- Steering lever under each handle grip of a walk-behind machine. Squeezing it pulls a cable that frees one wheel.
- Datum: pivot axis; (forward, up) in mm, lever released.
- Handle tube: 25.4 diameter, running fore and aft, its axis 49.7 above the pivot; it curves inwards from 88 behind the pivot. The hand holds it from 60 to 140 behind the pivot.
- Pivot: shoulder screw 7.96 diameter, 10.2 long, shared with a 1.5 washer.
- Stop pin: 5 diameter at (20, 0), fixed; the lever swings 22°.
- Cable: leaves forwards, level, 25 below the pivot, into a sheath that ends 50 ahead of the pivot. It must move at least 8 plus some slack, against about 64 N; at 8 the clutch meets its own stop.
- Abuse: a 200 N squeeze.
- Rain, mud, gloves. 600 a year.

A flat lever in line with the tube needs no bend, so it is laser cut from 8 mm 5052-H32. This alloy resists corrosion, and 8 mm is comfortable to the fingers once the edges are tumbled and painted. With the washer it also fills the 10.2 mm shoulder, less a little play. The laser can't hold the pivot hole's 0.04 mm of play, and paint would close it, so that hole is cut to 7.5 and reamed to 8 after painting; the 4 mm cable hole is drilled.

The cable hooks in at (25, −25). Over 22° that point moves about 11 mm backwards and 8 down, which draws 12 mm of cable from the sheath: 8 for the clutch and 4 for slack. With the cable's lever at most 35 mm and the fingers at about 110, the hand needs 64 × 35 / 110 = 20 N, plus friction.

The blade drops away from the tube towards its end, 146 mm behind the pivot, but no further than a small hand can reach. Small hands in gloves span about 100 mm at most from the top of the tube to the blade's underside. Released, the span is 96 mm at 100 mm behind the pivot, and 99 at 140, where the hand ends. Squeezed, the blade clears the tube by 15 mm at 100 behind the pivot, and by 11 at the closest, a little further back, where the tube already curves away. A blade 17 mm lower at the fingers would keep over 25 mm clear there, but the hand would have to span 113.

A curved slot round the fixed pin ends the swing both ways. It keeps the 200 N squeeze off the cable only while the cable has its 4 mm of slack: with none, the clutch meets its own stop first and the cable takes 200 × 110 / 33 = 670 N. So the slack must be set at the adjuster and kept. The squeeze bends the neck, about 25 mm deep, with some 18 MPa.

The model, in CadQuery:

```python
"""Hand lever."""

import math
import cadquery as cq


def polar(r, angle):
    return (r * math.cos(math.radians(angle)), r * math.sin(math.radians(angle)))


STOP_PIN, STOP_R = 5, 20  # the fixed pin in the curved slot, which ends the swing: its diameter, and its distance from the pivot
HAND_SWING = 22
HAND_TAIL = (25, -25)
HAND_LEVER_T = 8


def curved_slot(r, start, end, width, depth):
    w, middle = width / 2, (start + end) / 2
    (ax, ay), (bx, by) = polar(r, start), polar(r, end)
    (sx, sy), (ex, ey) = polar(w, start - 90), polar(w, end + 90)
    return (
        cq.Workplane("XY")
        .moveTo(*polar(r + w, start))
        .threePointArc(polar(r + w, middle), polar(r + w, end))
        .threePointArc((bx + ex, by + ey), polar(r - w, end))
        .threePointArc(polar(r - w, middle), polar(r - w, start))
        .threePointArc((ax + sx, ay + sy), polar(r + w, start))
        .close()
        .extrude(depth)
    )


def stop_slot(start, end, depth, play=0.2, r=STOP_R, pin=STOP_PIN):
    """The slot whose ends meet a stop pin at these angles."""
    spare = math.degrees((play - 0.05) / r)
    return curved_slot(r, start + spare, end - spare, pin + 2 * play, depth)


# corners of the outline: x, y, radius
corners = [
    (34, -34, 6), (34, 22, 10), (-14, 14, 12), (-70, -12, 80), (-146, -25, 4),
    (-142, -37, 4), (-62, -30, 80), (-6, -14, 12), (16, -34, 6),
]

lever = cq.Workplane("XY").polyline([(x, y) for x, y, r in corners]).close().extrude(HAND_LEVER_T)
for x, y, r in corners:
    lever = lever.edges(cq.selectors.NearestToPointSelector((x, y, HAND_LEVER_T / 2))).fillet(r)

pivot_hole = cq.Workplane("XY").circle(8 / 2).extrude(HAND_LEVER_T)
tail_hole = cq.Workplane("XY").center(*HAND_TAIL).circle(4 / 2).extrude(HAND_LEVER_T)

result = lever.cut(pivot_hole).cut(tail_hole).cut(stop_slot(0, HAND_SWING, HAND_LEVER_T, play=1.1))
```
